The protective earth wire of a cabinet-mounted transformer is pushed onto this terminal.

- It mates with a standard female receptacle for a 6.3 x 0.8 mm blade to IEC 61210, with its detent hole and lead-in. The receptacle comes from above.
- It sits on top of the laminated steel core, on a free strip 17.5 mm wide and 53 mm deep between the rating label and the core's end. It is joined to the core by welding, for a permanent bond.
- It must take 80 N of push or pull along the blade.
- It lives in indoor cabinet air. The contact faces must not rust, and nothing may spoil the weld.
- It may stand up to 15 mm above the core.
- 20,000 a year.

Steel welds readily to a steel core, so the tab is 0.8 mm DC01, which is also the blade's standard thickness. It is pierced, notched and bent to an L in a progressive die. The blade is brass plated against rust, while the foot stays bare for the weld.

The blade is 6.3 mm wide and 7.9 mm long, with a 1.65 mm detent hole 4.5 mm from the tip. Its corners are cut 0.9 mm and both faces are bevelled, so the receptacle finds its way on. Below it the strip widens to 8.5 mm, and these shoulders stop the receptacle 2.3 mm above the core, clear of the bend.

The foot reaches 7 mm from the blade's middle and lies flat on the core. The weld runs along its heel, right under the blade, so a pull does not peel the foot up. At 80 N the blade sees only 80 / ((6.3 − 1.65) x 0.8) = 22 MPa beside its hole. The bend's inside radius equals the thickness.

The model, in OpenSCAD:

```openscad
// Earth tab.

$fn = 96;

TAB_T = 0.8;
TAB_R = 0.8;
TAB_W = 6.3;
TAB_H = 10.2;
BLADE_L = 7.9;
TAB_TIP = 0.9;
TAB_HOLE = 1.65;
TAB_HOLE_DOWN = 4.5;
TAB_BEVEL = 0.15;
TAB_FOOT_W = 8.5;
TAB_FOOT_L = 7;
TAB_CORNER = 0.5;

shoulder = TAB_H - BLADE_L;
eps = 0.01;

// A closed outline from its right half.
function both_sides(half) =
    concat(half, [for (i = [len(half) - 1 : -1 : 0]) [-half[i][0], half[i][1]]]);

// Points of an arc from angle a to angle b.
function arc(centre, r, a, b, n = $fn / 4) =
    [for (i = [0 : n]) centre + r * [cos(a + (b - a) * i / n), sin(a + (b - a) * i / n)]];

// The section of the bent strip, with the lead-in on both faces of the blade.
module section() {
    bend = [TAB_T / 2 + TAB_R, TAB_T + TAB_R];
    polygon(concat(
        [[TAB_FOOT_L, 0], [TAB_FOOT_L, TAB_T]],
        arc(bend, TAB_R, 270, 180),
        [
            [TAB_T / 2, TAB_H - TAB_TIP],
            [TAB_T / 2 - TAB_BEVEL, TAB_H],
            [-TAB_T / 2 + TAB_BEVEL, TAB_H],
            [-TAB_T / 2, TAB_H - TAB_TIP]
        ],
        arc(bend, TAB_R + TAB_T, 180, 270)
    ));
}

module face() {
    difference() {
        polygon(both_sides([
            [TAB_FOOT_W / 2, -eps],
            [TAB_FOOT_W / 2, shoulder],
            [TAB_W / 2, shoulder],
            [TAB_W / 2, TAB_H - TAB_TIP],
            [TAB_W / 2 - TAB_TIP, TAB_H]
        ]));
        translate([0, TAB_H - TAB_HOLE_DOWN])
            circle(d = TAB_HOLE);
    }
}

// Rounds the foot's corner on the +x side.
module corner_cutter() {
    translate([TAB_FOOT_W / 2 - TAB_CORNER, TAB_FOOT_L - TAB_CORNER, -eps])
        linear_extrude(TAB_T + 2 * eps)
            difference() {
                square(TAB_CORNER + eps);
                circle(TAB_CORNER);
            }
}

module tab() {
    difference() {
        intersection() {
            rotate([90, 0, 90])
                linear_extrude(TAB_FOOT_W + 2 * eps, center = true)
                    section();
            rotate([90, 0, 0])
                linear_extrude(2 * (TAB_FOOT_L + eps), center = true)
                    face();
        }
        corner_cutter();
        mirror([1, 0, 0]) corner_cutter();
    }
}

tab();
```
